A fuse carrier plugs into a sloping tube on a transformer. One lever must squeeze its rubber stopper, lock it in, and serve as the grip for an insulated hook stick.

Heights are below the lever's pivot, a 5 mm pin across a 12 mm stem on the tube's axis.

- Folded down, the lever holds the stem up, with the pivot 10 mm above the carrier's flat 54 mm cap. Swung upright, it lets the pivot sink to 8 mm.
- Tube: a shoulder, 66 mm in diameter, rises to 23 mm below the pivot. Its underside slopes from 33 mm at the rim to 36.5 mm at a 56 mm neck. A 76 mm flange lies 46.5 mm below.
- The folded lever must catch under the shoulder. Gas from a blown fuse may push the carrier out with 10 bar on a 38 mm bore, and mustn't open it.
- The stick pulls with 80 N.
- Damp air in an outdoor cabinet, traces of oil.
- 900 a year.

Squeezing and locking both happen as the lever folds, so cam, hook and eye are one piece. A 12.6 mm fork straddles the stem on a 5.1 mm hole.

The cam has a radius of 8 mm and is centred 2 mm off the pin. Folded, it holds the pivot 10 mm above the cap. Upright, a flat heel 8 mm from the pin rests there, and the stopper relaxes by 2 mm.

The hook reaches 4.5 mm under the shoulder, with 1.2 mm of play. Its face slopes at 35° like the shoulder's, so the push passes about 7° beyond the pin, on the closing side: pressure pulls the latch shut. Ten bar on a 38 mm bore give 1.13 kN. I estimate 165 MPa in the hook's 6 mm back, to be tested.

A 23 mm eye at the end takes the stick.

Milling this from solid would waste most of the metal. It is investment cast in stainless steel, which needs no coating on its rubbing faces; a slide in the wax die forms the hook's throat, and only the pin hole is reamed.

The part in OpenSCAD (millimetres):

```openscad
// Carrier latch. A fork with an eye and a hook. Folded, its eccentric draws the stem up against the cap, and the hook lies 4.5 under the holder's shoulder.
// Their faces slope at 35 degrees, 7 past dead centre, so that pressure on the carrier pulls the latch shut; 10 bar give 165 MPa in the hook.

$fn = 96;

holder_top = 45;
latch_w = 28;
latch_fork = 12.6;
latch_pin_z = 59;
latch_throw = 2;
latch_heel = 12;
latch_eye = 52;
// the hook's tip, throat and back; it lies 1.2 under the shoulder
tip = 28.5;
throat = 34;
back = 40;
hook_foot = 15;
hook_face = [21.6, 25.5];
throat_r = 1;
eye_d = 40;
eye_hole = 23;
pin_hole = 5.1;
eps = 0.01;

r = latch_pin_z - holder_top - 4 - latch_throw;
reach = r + latch_throw;

// Extrudes a profile in y and z along x, centred.
module prism_x(width) {
    rotate([90, 0, 90])
        linear_extrude(width, center = true)
            children();
}

// The room in the latch's hook, as y and z from its pin.
module latch_throat() {
    low = hook_face[0] - latch_pin_z;
    high = hook_face[1] - latch_pin_z;
    under = holder_top + 4 - latch_pin_z;
    slope = (high - low) / (throat - tip);
    turn = 90 - atan(slope);
    y = -throat + throat_r;
    upper = under - throat_r;
    lower = high + throat_r * tan(turn / 2);
    steps = 24;

    polygon(concat(
        [[-tip + eps, low - eps * slope], [-tip + eps, under]],
        [for (i = [0:steps]) let (a = 90 + 90 * i / steps)
            [y + throat_r * cos(a), upper + throat_r * sin(a)]],
        [for (i = [0:steps]) let (a = 180 + turn * i / steps)
            [y + throat_r * cos(a), lower + throat_r * sin(a)]]
    ));
}

module latch_profile() {
    difference() {
        union() {
            translate([0, -latch_throw])
                circle(r);
            translate([-back, -reach])
                square([back, r]);
            // upright, this heel lies on the cap, and the stopper is slack by the whole throw
            translate([0, -latch_throw])
                square([r, latch_heel + latch_throw]);
            translate([-back, hook_foot - latch_pin_z])
                square([back - tip, latch_pin_z - hook_foot - reach]);
        }
        latch_throat();
    }
}

module latch() {
    difference() {
        union() {
            prism_x(latch_w)
                latch_profile();
            translate([0, -latch_eye, -reach])
                cylinder(h = r, d = eye_d);
        }
        translate([0, -latch_eye, -reach - eps])
            cylinder(h = reach + eps, d = eye_hole);
        translate([-latch_fork / 2, -11, -reach - eps])
            cube([latch_fork, 11 + reach, reach + latch_heel + 2 * eps]);
        prism_x(latch_w + 2 * eps)
            circle(d = pin_hole);
    }
}

latch();
```
